Design the wheel rim for a model car weighing up to 3.5 kg. The datum is the wheel's middle plane, outboard positive.

A rubber tyre is glued on. Its beads seat on 58 mm diameter, span 35 mm between two flanges, and need flanges 63.5 mm across. The drive is a 12 mm hexagon, 5.5 mm thick, with its outer face at +4 mm. From it an M4 stub reaches to +14.5 mm, for a locknut 7 mm across flats and 5 mm high, tightened with a socket. On the inboard side the steering swings inside the wheel and needs a clear bore of 53 mm up to the hub.

Loads are 70 N upward in a hard landing and 1.1 N m of drive torque. Wheels also hit table legs. Plan for 48 a year.

The tyre fixes the outside; hub, spokes and barrel are mine. I print it in PA12 powder, since the barrel has flanges at both ends and a mould would need slides, too much for 48 a year. Nylon also gives a little when it strikes a table leg.

The barrel is 39 mm wide with a 54.5 mm bore. That leaves a 1.75 mm wall and clears the steering. The flanges are 2 mm thick.

The hub is 19 mm across. Its hexagon pocket is 12.2 mm wide, which leaves 2.5 mm of wall at the corners. The nut clamps a web 4 mm thick, in a recess of 11.5 mm that admits the socket.

Five pairs of spokes, each leg 1.8 mm wide, join hub and barrel. They are 9.5 mm deep at the hub, so they are stiffest against side knocks, and they stay outboard of the steering.

The model, in CadQuery:

```python
"""Rim."""

import math
import cadquery as cq

TRACK = 228
PLAY, LEAD_IN = 0.2, 0.4  # added to the width of the hexagon's pocket and of the stub's hole; at the mouth of a bore
KINGPIN_V = 94
HEX_AF = 12
HEX_FACE = 24
HEX_T = 5.5
STUB_THREAD = 4
RIM_SEAT_D, RIM_BORE, RIM_LIP_D, RIM_HALF, RIM_LIP_T = 58, 54.5, 63.5, 19.5, 2
SPOKES, SPOKE_W, SPOKE_PHASE, SPOKE_SPREAD, RIM_HUB_D, RIM_WEB = 5, 1.8, 48, (4.2, 1.5), 19, 4


def turned(profile):
    """A section (radius, z) revolved about z."""
    return cq.Workplane("XZ").polyline(profile).close().revolve(360, (0, 0, 0), (0, 1, 0))


def lever(a, b, width, height):
    """A round-ended bar from a to b."""
    dx, dy = b[0] - a[0], b[1] - a[1]
    return (
        cq.Workplane("XY")
        .center((a[0] + b[0]) / 2, (a[1] + b[1]) / 2)
        .slot2D(math.hypot(dx, dy) + width, width, math.degrees(math.atan2(dy, dx)))
        .extrude(height)
    )


RIM_SEAT = HEX_FACE + KINGPIN_V - TRACK / 2  # where the rim bears on the hexagon

seat, well, lip, half = RIM_SEAT_D / 2, RIM_BORE / 2, RIM_LIP_D / 2, RIM_HALF
hub, hub_top = RIM_HUB_D / 2, RIM_HALF - 3.5

spokes = cq.Workplane("XY")
for k in range(SPOKES):
    for s in (1, -1):
        a, b = (hub - 2.5, s * SPOKE_SPREAD[0]), (well + 0.5, s * SPOKE_SPREAD[1])
        spoke = lever(a, b, SPOKE_W, half)
        spokes = spokes.add(spoke.rotate((0, 0, 0), (0, 0, 1), SPOKE_PHASE + 360 / SPOKES * k))
spokes = spokes.combine().intersect(
    turned([(0, RIM_SEAT + 2), (hub, RIM_SEAT + 2), (seat, half - 8), (seat, half - 0.8), (hub, hub_top - 0.5), (0, hub_top - 0.5)])
)

barrel = turned([
    (well, -half), (lip, -half), (lip, RIM_LIP_T - half), (seat, RIM_LIP_T - half),
    (seat, half - RIM_LIP_T), (lip, half - RIM_LIP_T), (lip, half), (well + 1.5, half), (well, half - 1.5),
])
centre = turned([(0, RIM_SEAT - 4.5), (hub, RIM_SEAT - 4.5), (hub, hub_top - 2), (hub - 1.5, hub_top), (0, hub_top)])

recess = cq.Workplane("XY", origin=(0, 0, RIM_SEAT + RIM_WEB)).circle(11.5 / 2).extrude(half - RIM_SEAT - RIM_WEB)
stub = (STUB_THREAD + PLAY) / 2
bore = turned([(0, RIM_SEAT), (stub + LEAD_IN, RIM_SEAT), (stub, RIM_SEAT + LEAD_IN), (stub, half), (0, half)])
pocket = (
    cq.Workplane("XY", origin=(0, 0, RIM_SEAT))
    .polygon(6, (HEX_AF + PLAY) / math.cos(math.radians(30)))
    .extrude(-HEX_T)
    .rotate((0, 0, 0), (0, 0, 1), 30)
)

result = spokes.union(barrel).union(centre).cut(recess).cut(bore).cut(pocket)
```
